In a robotic hand's wrist, three hollow shafts turn about one vertical axis. This link carries the motion of the outermost one to a knee. The datum is the wrist's centre; z is up.

- Grip a 24.8 mm nylon shaft between z = -59 (a bearing below) and -48.8 (the next collar). The shaft has a slot 3 wide and 9.3 long, centred at z = -54.9, through its 1.5 mm wall.
- A separate cap closes the grip from the other side, with M3 x 12 screws at 17.4 mm on either side of the axis.
- Pass the collars above, which sweep a radius of 19.4 up to z = -30.
- Hold the knee's steel bush on an axis 60° from the shaft's, pointing outward and down: flange 14 x 0.8, its outer face 36.9 from the centre, then a 4.4 x 2 shank and an M3 button head.
- The upper link turns inside 35.3. Only the flange of its bearing, 11.2 across, stands out to 35.9.
- Loads: 1.28 N m about the shaft when its drive stalls, 0.43 N m steadily. The knee passes this on as a tilting moment: at stall, with the hand upright, 1.28 / sin 60° = 1.48 N m, and with the hand tilted by 40° up to 1.28 / √(sin² 60° - sin² 40°) = 2.2 N m.
- 10 a year.

With ten a year and a shape that leans at 60°, I print it, in solid PLA because it carries the knee's moment. The seat for the bush is then reamed.

The collar is 9.2 mm high and 36 mm across. This half and its cap leave a slit of 0.2 mm, which the screws draw shut, so they really squeeze the shaft. A key 2.8 mm wide enters the slot and sets the angle. It reaches in 1.4 mm and so stays inside the shaft's wall.

The arm first rises with its inner face at 19.8 mm, 0.4 mm clear of the collars above, and then leans out to the knee. It widens from 11.6 mm at the collar to 16.2 mm at the 16.6 mm eye.

The eye's inner face lies at 35.6 mm, 0.3 mm from the upper link. The bush is glued into a recess 1.3 mm deep, on 2 mm of plastic. The screw's head is sunk behind it.

The part in build123d (millimetres):

```python
"""Bottom link."""

import math
from build123d import *

ADD, CUT, KEEP = Mode.ADD, Mode.SUBTRACT, Mode.INTERSECT
FAR = 60  # a cut that goes right through
PLAY = 0.2  # between printed faces that slide
OIL_GAP = 0.05
LEAD_IN = 0.4
M3_CLEAR = 3.2
LEGS = {"top": (17.4, 14, 31, 14.4, -150, 161, -12), "middle": (21.2, 18, 33.2, 15, 90, 36, -10.5), "bottom": (24.8, 21.8, 36, 17.4, -30, -90, -3)}
LOWER_ARC = 60  # the upper links span 90
COLLAR_TOP, COLLAR_HEIGHT, COLLAR_PITCH = -30, 9.2, 9.6
COLLAR_LUG, COLLAR_SEAT, COLLAR_SLIT = 4, 3.3, 0.1  # the screws draw the slit shut
LUG_BEVEL = 1.4  # on the lugs of the top collar, over which the upper links pass
KEY_WIDTH = 2.8
KEY_DEPTH = 1.4
KEY_HEIGHT = 7
UPPER_THICK = 6
LOWER_THICK = 5.5
LINK_EYE = 16.6
LINK_GAP = 0.3
KNEE_RADIUS = 29.3
ARMS = {"top": (9.4, 9.4, 7.5), "middle": (LINK_EYE, LINK_EYE, 6), "bottom": (LINK_EYE, 12, 7.5)}
FOOT_RADIUS, RISER_THICK = 25, 7.6
RISERS = {"middle": 19.3, "bottom": 19.8}  # the inner faces with which these arms pass the lugs of the collars above
BEARING_FLANGE_THICK = 0.6
EYE_NOSE_LENGTH = 1.2
AXLE_FLANGE = 14
AXLE_FLANGE_THICK = 0.8
AXLE_STEP = 0.2
AXLE_SHANK = 4.4
AXLE_SHANK_LENGTH = 2


def sin(angle):
    return math.sin(math.radians(angle))


def cos(angle):
    return math.cos(math.radians(angle))


def polar(radius, angle, z=0.0):
    return Vector(radius * cos(angle), radius * sin(angle), z)


def spot(frame, x=0.0, y=0.0, z=0.0):
    return (frame * Pos(x, y, z)).position


def heading(frame, x=0.0, y=0.0, z=0.0):
    return spot(frame, x, y, z) - frame.position


def facing(origin, z_dir, x_dir=None):
    return Plane(origin, x_dir=x_dir, z_dir=z_dir).location


FRONTAL = Plane(origin=(0, 0, 0), x_dir=(1, 0, 0), z_dir=(0, -1, 0))  # sketches in x and z
SAGITTAL = Plane.YZ


def contour(corners):
    """A sketch through corners (x, y) or (x, y, radius)."""
    points = [c[:2] for c in corners]
    turning = sum(a[0] * b[1] - a[1] * b[0] for a, b in zip(points, points[1:] + points[:1]))
    with BuildSketch() as sketch:
        Polygon(*(points if turning > 0 else points[::-1]), align=None)
        for corner in corners:
            if len(corner) > 2:
                fillet(sketch.vertices().sort_by_distance((*corner[:2], 0))[0], corner[2])
    return sketch.sketch


def slab(shape, low, high, plane=Plane.XY, mode=ADD):
    """A sketch, or a list of corners, extruded between two heights over a plane."""
    sketch = contour(shape) if isinstance(shape, list) else shape
    extrude(plane.offset(low).location * sketch, amount=high - low, dir=plane.z_dir, mode=mode)


def plate(shape, front, back, mode=ADD):
    """A sketch in x and z, extruded between two values of y."""
    slab(shape, -back, -front, FRONTAL, mode)


def block(xs, ys, zs, at=Location(), mode=ADD):
    with Locations(at * Pos(min(xs), min(ys), min(zs))):
        Box(abs(xs[1] - xs[0]), abs(ys[1] - ys[0]), abs(zs[1] - zs[0]), align=Align.MIN, mode=mode)


def rod(start, end, diameter, at=Location(), mode=ADD):
    start, end = Vector(start), Vector(end)
    with Locations(at * facing((start + end) / 2, end - start)):
        Cylinder(diameter / 2, (end - start).length, mode=mode)


def hole(start, end, diameter, at=Location()):
    rod(start, end, diameter, at, CUT)


def round_body(profile, at=Location(), mode=ADD):
    """A profile (radius, z) revolved about the frame's z."""
    revolve(at * FRONTAL.location * contour(profile), axis=Axis(at.position, heading(at, z=1)), mode=mode)


def hexagon(across_flats, low, high, at=Location(), mode=ADD):
    slab([tuple(polar(across_flats / 2 / cos(30), 60 * k))[:2] for k in range(6)], low, high, Plane(at), mode)


def seat_bore(diameter, depth, at, lead_in=LEAD_IN):
    """A seat below the frame's z = 0, with a lead-in."""
    r = diameter / 2
    round_body([(0, 1), (r + lead_in, 1), (r + lead_in, 0), (r, -lead_in), (r, -depth), (0, -depth)], at, CUT)


def tier(leg):
    """The collars counted from the top: 0 on the innermost shaft, 2 on the outermost."""
    return list(LEGS).index(leg)


def collar_levels(leg):
    top = COLLAR_TOP - tier(leg) * COLLAR_PITCH
    return top - COLLAR_HEIGHT, top


KNEE = Rot(0, 180 - LOWER_ARC, 0)  # in a lower link: z runs out along the knee's axis
KNEE_INSIDE = KNEE_RADIUS + UPPER_THICK + LINK_GAP
KNEE_OUTSIDE = KNEE_INSIDE + LOWER_THICK
KNEE_FACE = KNEE * facing((0, 0, KNEE_INSIDE), (0, 0, -1))
EYES = {"pivot": UPPER_THICK + EYE_NOSE_LENGTH, "knee": UPPER_THICK}  # their lengths
AXLE_SUNK = {joint: length - UPPER_THICK - LINK_GAP + BEARING_FLANGE_THICK + AXLE_STEP + AXLE_FLANGE_THICK for joint, length in EYES.items()}  # to the floor under the flange
KNEE_SEAT = KNEE_INSIDE + AXLE_SUNK["knee"] + AXLE_SHANK_LENGTH


def half_collar(leg, side):
    """Half a collar with its two lugs, on the +x or the -x side."""
    (_, _, outside, screws, *_), (bottom, top) = LEGS[leg], collar_levels(leg)
    rod((0, 0, bottom), (0, 0, top), outside)
    block((0, side * COLLAR_LUG), (-screws - COLLAR_LUG, screws + COLLAR_LUG), (bottom, top))
    if leg == "top":
        tip = screws + COLLAR_LUG + 1
        round_body([(outside / 2 + PLAY, top), (tip, top), (tip, top - LUG_BEVEL)], mode=CUT)
    block((side * COLLAR_SLIT, -side * FAR), (-FAR, FAR), (bottom, top), mode=CUT)
    for y in (-screws, screws):
        seat = facing((side * COLLAR_LUG, y, (bottom + top) / 2), (side, 0, 0), (0, 0, 1))
        hole((0, 0, 0), (0, 0, -COLLAR_LUG), M3_CLEAR, seat)
        if side > 0:
            hole((0, 0, COLLAR_SEAT - COLLAR_LUG), (0, 0, 20), 6, seat)
        else:
            hexagon(5.8, 0, 20, seat, CUT)


def collar_bore(leg):
    seat_bore(LEGS[leg][0], COLLAR_HEIGHT + 1, facing((0, 0, collar_levels(leg)[0]), (0, 0, -1), (0, 1, 0)))


def axle_seat(joint, at):
    """Below the frame's z = 0."""
    hole((0, 0, 1), (0, 0, -AXLE_SUNK[joint]), AXLE_FLANGE + 2 * LINK_GAP, at)
    hole((0, 0, 0), (0, 0, -AXLE_SUNK[joint] - AXLE_SHANK_LENGTH), AXLE_SHANK + OIL_GAP, at)


leg = "bottom"

shaft, (bottom, top), (narrow, wide, thick) = LEGS[leg][0], collar_levels(leg), ARMS[leg]

def on_face(distance, r=None, z=None):
    return (r, (r * sin(LOWER_ARC) - distance) / cos(LOWER_ARC)) if z is None else ((distance + z * cos(LOWER_ARC)) / sin(LOWER_ARC), z)

def in_knee(distance, down):
    point = spot(KNEE, down, 0, distance)
    return point.X, point.Z

knee = [in_knee(KNEE_OUTSIDE, LINK_EYE / 2), in_knee(KNEE_OUTSIDE, 0), in_knee(KNEE_INSIDE, 0)]
foot = RISERS[leg] + RISER_THICK if leg == "bottom" else FOOT_RADIUS
heel = [on_face(KNEE_INSIDE + thick, z=bottom)] if leg == "top" else [(foot, bottom), on_face(KNEE_INSIDE + thick, r=foot)]
instep = [on_face(KNEE_INSIDE, r=RISERS[leg]), (RISERS[leg], top)] if leg in RISERS else [on_face(KNEE_INSIDE, z=top)]
level = knee[0][1]
with BuildPart() as arm:
    plate([(COLLAR_SLIT, bottom), *heel, *knee, *instep, (COLLAR_SLIT, top)], -FAR, FAR)
    side = [(narrow / 2 - PLAY, 0), (narrow / 2 - PLAY, level), (wide / 2 - PLAY, max(top, heel[-1][1])), (wide / 2 - PLAY, bottom)]
    slab(side + [(-y, z) for y, z in side[::-1]], -FAR, FAR, SAGITTAL, KEEP)
with BuildPart() as link:
    half_collar(leg, 1)
    add(arm.part)
    rod((0, 0, KNEE_INSIDE), (0, 0, KNEE_OUTSIDE), LINK_EYE, KNEE)
    axle_seat("knee", KNEE_FACE)
    hole((0, 0, KNEE_SEAT), (0, 0, FAR), 6.1, KNEE)
    collar_bore(leg)
    block((shaft / 2 - KEY_DEPTH, shaft / 2 + 1), (-KEY_WIDTH / 2, KEY_WIDTH / 2), (bottom, bottom + KEY_HEIGHT))

result = link.part
```
